A hydraulic cylinder hangs by its head flange on a 20 mm bracket plate. The plate has a slot, 158 mm wide and open at the outer edge, so that the cylinder can slide out sideways. Please design the piece that closes this slot once the cylinder is in.

Take the cylinder's axis as zero and X as outward. The plate's outer edge is at X = 150. The barrel is 152 mm in diameter, and the head flange above it 250 mm, 30 mm thick. Two of the flange's six M16 bolts fall in the slot, at X = 90.9, Y = ±52.5. All six are M16 x 70 with a 3 mm washer below and a 14.8 mm nut on top. The cylinder is set by up to 3 mm each way before tightening.

The bracket plate carries the lift; this piece bears only its own weight and the clamping. It works in dusty halls. 240 a year.

Nothing but the two outer head bolts can hold this piece, so it hangs from the cylinder's flange and moves with it during setting. It is a flat plate of S235, laser cut and painted.

- **Thickness:** 20 mm, like the bracket. The stack is then 3 + 20 + 30 + 14.8 = 67.8 mm at all six bolts, and one bolt length serves.
- **Width:** 152 mm, which leaves 3 mm a side in the slot for the cylinder's setting.
- **Inner edge:** an arc of 79 mm radius, 3 mm clear of the barrel. Its two horns reach in to X = 38, beside the barrel.
- **Outer edge:** flush with the bracket at X = 150.
- **Holes:** 17.5 mm. From their edges, 17 mm of plate is left to the arc and nearly 15 to the sides, and the 30 mm washers bear fully.

The model, in build123d:

```python
"""Bracket gate. Closes the slot, and hangs on the two outer head bolts"""

import math
from build123d import *

LIFT_X = 1020
BRACKET_OUT = 1170
BRACKET_TOP_T = 20
BARREL_D = 152
HEAD_PCD = 210
SET_PLAY = 3
CLEAR = {5: 5.5, 6: 6.6, 8: 9, 10: 11, 12: 13.5, 16: 17.5, 20: 22}


def circle_of(pcd, count, start):
    return [(pcd / 2 * math.cos(a), pcd / 2 * math.sin(a)) for a in (math.radians(start + 360 * k / count) for k in range(count))]


HEAD_BOLTS = circle_of(HEAD_PCD, 6, 30)

with BuildPart() as gate:
    with BuildSketch():
        with Locations((BRACKET_OUT - LIFT_X, 0)):
            Rectangle(BRACKET_OUT - LIFT_X - BARREL_D / 4, BARREL_D, align=(Align.MAX, Align.CENTER))
        Circle(BARREL_D / 2 + SET_PLAY, mode=Mode.SUBTRACT)
    extrude(amount=BRACKET_TOP_T)
    with Locations(*[(x, y) for x, y in HEAD_BOLTS if x > 1]):
        Hole(CLEAR[16] / 2)

result = gate.part
```
